- Top of a prosthetic knee's linkage, under the thigh socket.
- Datum: main pivot; x rearward, z up. Sizes in mm.
- Main pivot: two needle bearings, 14 outside, 10 wide. Side bars run outside at 24.55 from the middle, behind 0.5 shims. Load 6.7 kN.
- Rear pivot at (19, -14): the same bearings, with a 22.9 wide link between them. Load 5.7 kN.
- Damper pin at (23, -3): 6 x 40, across the head, removable for service.
- Extension stop: a padded M10 screw, adjustable, meets the link at (-1.5, -25), pointing rearward and 10 degrees down. Load 3.6 kN.
- Alignment pyramid: seats at z 19, axis at x -26, with a 22 x 12 spigot, an M10 bolt from below and a 3 mm dowel 14.5 behind its axis.
- At full bend the link meets two 8 mm rubber cubes.
- 200 a year; sweat and rain.

Both pivots, the stop and the pyramid's seat fix how the leg stands, so they belong in one milled piece. 7075-T6 carries the bearing loads at a third of steel's weight.

The head is 48 mm wide, to run 0.5 mm shims against the bars with slight play. A 24 mm slot from below and behind admits the link and leaves 12 mm cheeks, enough for 10 mm bearings. Their seats are reamed to 13.96 for a press fit, with 9.6 mm of metal between the two pivots.

The front stays solid under the pyramid. Its bolt pulls on an 8.5 mm floor between spigot bore and counterbore. The stop's M10 thread runs into this mass, and an M4 set screw locks it.

The damper pin's hole is blind, so the pin can leave only on the inner side, where another M4 screw holds it. That screw starts in a spot face, because the cheek is rounded there and a drill would wander.

CAD program (build123d, mm):

```python
"""Knee head. The main pivot, A, lies at x 3 here, so each x is 3 more than in the brief; z is the same."""

import math
from typing import NamedTuple
from build123d import *

UP = (0, 0, 1)
DOWN = (0, 0, -1)
FRONT = (-1, 0, 0)
OUTER = (0, -1, 0)
INNER = (0, 1, 0)
SIDES = (-1, 1)
PITCH = {2: 0.4, 2.5: 0.45, 3: 0.5, 4: 0.7, 5: 0.8, 6: 1, 8: 1.25, 10: 1.5}  # ISO metric coarse
CONE_LEAN = 30  # of the cones that lead O-rings into their bores
CONE_RUN = 1 / math.tan(math.radians(CONE_LEAN))


def step(point, angle, along, across=0):
    """A place in the side view, so far along a direction and so far to the left of it."""
    c, s = math.cos(math.radians(angle)), math.sin(math.radians(angle))
    return point[0] + along * c - across * s, point[1] + along * s + across * c


def bearing(p, q):
    return math.degrees(math.atan2(q[1] - p[1], q[0] - p[0]))


def space(point, y=0):
    return point[0], y, point[1]


def heading(angle):
    return space(step((0, 0), angle, 1))


class Bore(NamedTuple):
    """A hole: drilled, reamed, tapped, flat-bottomed ("flat") or flat-bottomed and finish-bored ("bored"); or only a lead-in ("sink", or a seal's "cone")."""
    kind: str
    at: tuple
    way: tuple
    d: float
    depth: float
    lead: float = 0  # width of the lead-in: 45 degrees, or CONE_LEAN on a cone
    fine: float = 0  # pitch of a fine thread
    drilled: float = 0  # depth of the pilot, where it isn't the usual one

    @property
    def pitch(self):
        return self.fine or PITCH[self.d]

    @property
    def pilot(self):
        """Diameter and depth of the drill."""
        if self.kind == "tap":
            return round(math.ceil((self.d - self.pitch) * 10 - 0.01) / 10, 1), self.drilled or self.depth + 2 * self.pitch
        if self.kind == "ream":
            return round(self.d - 0.2, 1), self.drilled or self.depth + 0.6
        return self.d - 0.4 * (self.kind == "bored"), self.depth

    def solid(self):
        r, (d, deep) = self.d / 2, self.pilot
        wall = [(r + self.lead, 0), (r, -self.lead * (CONE_RUN if self.kind == "cone" else 1))] if self.lead else [(r, 0)]
        wall += [(r, -self.depth)] + [(d / 2, -self.depth), (d / 2, -deep)] * (deep > self.depth)
        tip = 0 if self.kind in ("flat", "bored", "sink", "cone") else d / 2 / math.tan(math.radians(59))
        face = Plane.XZ * Face(Wire.make_polygon([(0, 0), *wall, (0, -deep - tip)]))
        return Plane(self.at, z_dir=-Vector(self.way)) * Solid.revolve(face, 360, Axis.Z)


A = (3, 0)
B = (22, -14)
F = (26, -3)
CHEEK_Y = 24
SLOT_Y = 12
EDGE_R, LEAD = 2, 0.4
NEEDLES = (10, 14, 10)  # full-complement HN1010: bore, outside, width; C0 11.1 kN, against 3.3 kN with the rated weight upright over the toe
CUP_PRESS = 0.04
HEAD_BUSH = (6, 8, 6)
HEAD_PIN = (HEAD_BUSH[0], 40)
HEAD_PIN_SUNK = 1.5
PIN_LOCK_Y = 16
PIN_LOCK_FACE = Bore("flat", space(step(F, 0, 11), PIN_LOCK_Y), FRONT, 5.5, 2.5)  # spot face, so that its drill starts square in the round of the cheek
HEAD_TOP, PYRAMID_X = 19, -23
BROW, NOSE, CHIN, FACET = (-44, HEAD_TOP), (-51, -7), (-26, -32), 13
HEAD_SIDE = [(*BROW, 3), (*NOSE, 6), (*CHIN, 4), (6, -33, 20), (37, -22, 11), (37, -1, 10), (6, HEAD_TOP, 20)]
SPIGOT_D, SPIGOT_H, BOLT_SEAT, DOWEL, DOWEL_R = 22, 12, -2, (3, 8), 14.5
STOP_AT = (1.5, -25)
STOP_LEAN = 10
STOP_ROOM = 8
STOP_WAY = 180 - STOP_LEAN
STOP_FLOOR = step(STOP_AT, STOP_WAY, STOP_ROOM)
STOP_LOCK = step(STOP_FLOOR, STOP_WAY, 4)
FLEXION_PAD, FORK_STEP = 8, 1  # two rubber cubes, which only cushion, on a wall in the back of the head, above this height


def cup_seats(point, press=CUP_PRESS):
    """The seats of a pivot's two needle bearings, reamed in line."""
    d = NEEDLES[1] - press
    return [Bore("ream", space(point, -CHEEK_Y), INNER, d, 2 * CHEEK_Y + 1, LEAD), Bore("sink", space(point, CHEEK_Y), OUTER, d, 2 * LEAD, LEAD)]


HEAD_HOLES = [
    *cup_seats(A),
    *cup_seats(B),
    Bore("ream", space(F, CHEEK_Y), OUTER, HEAD_PIN[0], HEAD_PIN_SUNK + HEAD_PIN[1] + 0.5, LEAD),  # H7 for an m6 dowel, which its thread can draw out
    PIN_LOCK_FACE,
    Bore("tap", tuple(Vector(PIN_LOCK_FACE.at) + Vector(FRONT) * PIN_LOCK_FACE.depth), FRONT, 4, 7.5),
    Bore("bored", (PYRAMID_X, 0, HEAD_TOP), DOWN, SPIGOT_D, SPIGOT_H + 0.5),
    Bore("drill", (PYRAMID_X, 0, HEAD_TOP), DOWN, 10.5, HEAD_TOP - BOLT_SEAT + 3),
    Bore("ream", (PYRAMID_X + DOWEL_R, 0, HEAD_TOP), DOWN, DOWEL[0], 5),
    Bore("flat", (PYRAMID_X, 0, -34), UP, 17, 34 + BOLT_SEAT),
    Bore("tap", space(STOP_FLOOR), heading(STOP_WAY), 10, 16, drilled=50),
    Bore("tap", space(step(STOP_LOCK, STOP_WAY, 0, 12)), heading(STOP_WAY - 90), 4, 9),
]
LINK_BACK = 21
FLEXION_WALL = 2 * B[0] - LINK_BACK - FLEXION_PAD  # the link meets the pads after half a turn in the head
FORK_TOP = (Vector(FLEXION_WALL, 0, FORK_STEP) - Vector(space(STOP_FLOOR))).dot(Vector(heading(STOP_WAY - 90)))  # above the stop's axis
FORK_SIDE = [step(STOP_FLOOR, STOP_WAY - 90, -30), (60, -55), (60, 30), (FLEXION_WALL, 30), (FLEXION_WALL, FORK_STEP), step(STOP_FLOOR, STOP_WAY - 90, FORK_TOP)]


def outline(corners):
    """A face through corners (u, v) or (u, v, radius)."""
    points, edges, ends = [Vector(c[:2]) for c in corners], [], []
    for k, corner in enumerate(corners):
        p, r = points[k], corner[2] if len(corner) > 2 else 0
        back, on = (points[k - 1] - p).normalized(), (points[(k + 1) % len(points)] - p).normalized()
        half = math.radians(back.get_angle(on)) / 2
        ends.append((p + back * (r / math.tan(half)), p + on * (r / math.tan(half))))
        if r:
            edges.append(Edge.make_three_point_arc(ends[-1][0], p + (back + on).normalized() * (r / math.sin(half) - r), ends[-1][1]))
    edges += [Edge.make_line(ends[k - 1][1], ends[k][0]) for k in range(len(ends))]
    face = Face(Wire(edges))
    return face if face.normal_at().Z > 0 else -face


def side(face):
    """An outline drawn in the side view, or a half section about the z axis."""
    return Plane.XZ * face


def holes(*tables):
    return [hole.solid() for table in tables for hole in table]


with BuildPart() as head:
    extrude(side(outline(HEAD_SIDE)), amount=CHEEK_Y, both=True)
    fillet(head.faces().filter_by(Axis.Y).edges(), EDGE_R)
    for p, q in ((BROW, NOSE), (NOSE, CHIN)):  # the four facets of the knee cap
        for s in SIDES:
            normal = Vector(heading(bearing(p, q) - 90)) + Vector(0, s, 0)
            split(bisect_by=Plane(space(p, s * (CHEEK_Y - FACET)), z_dir=normal), keep=Keep.BOTTOM)
    extrude(side(outline(FORK_SIDE)), amount=SLOT_Y, both=True, mode=Mode.SUBTRACT)
    add(holes(HEAD_HOLES), mode=Mode.SUBTRACT)

result = head.part
```
